A baker pulls down an oven's wide door by a bar that spans nearly its full width, often with a cloth or a damp hand. The bar is held at its ends by two posts with centres 836 apart. Each post is a 30 round that stands out from the door, with a blind socket of 22.4 bore across it. The socket's floor lies 6 from the post's centre; its mouth lies 15 from it at front and back, but only 10 above and below, where the post curves away. The bar is bonded in. It must bear a 200 N pull at mid-span, and it stands in front of warm glass. 300 a year.

The sockets leave 836 - 12 = 824 between their floors. I cut the bar to 822.4, which gives 0.8 of play at each end for saw tolerance and adhesive, and still puts 8.2 of tube into each socket at front and back, though only 3.2 above and below. A downward pull bears there: 100 N at each end on 3.2 x 22 is 1.4 MPa, which is little for aluminium.

For the section I take 22 x 1.5 tube in aluminium 6063-T6, a light stock size that only needs sawing. At mid-span 200 x 822 / 4 = 41 Nm. The section modulus is 464 mm³, so the stress is 89 MPa, about half of what the alloy yields at. A solid bar would add weight to the door for strength it doesn't need.

Black powder coating of 70 µm brings the outside to 22.14, which still enters the 22.4 socket with room for adhesive. The sockets hide the cut ends, so they need no caps.

CAD program (CadQuery, mm):

```python
"""Deck handle bar."""

from math import hypot
import cadquery as cq

HANDLE_D = 22
HANDLE_WALL = 1.5
HANDLE_STOP = 6
HANDLE_PLAY = 0.8

fixings = [(-418, 385), (418, 385)]

(x0, z0), (x1, z1) = fixings
outer = HANDLE_D
inner = HANDLE_D - 2 * HANDLE_WALL
length = hypot(x1 - x0, z1 - z0) - 2 * (HANDLE_STOP + HANDLE_PLAY)

result = cq.Workplane("XY").circle(outer / 2).circle(inner / 2).extrude(length)
```
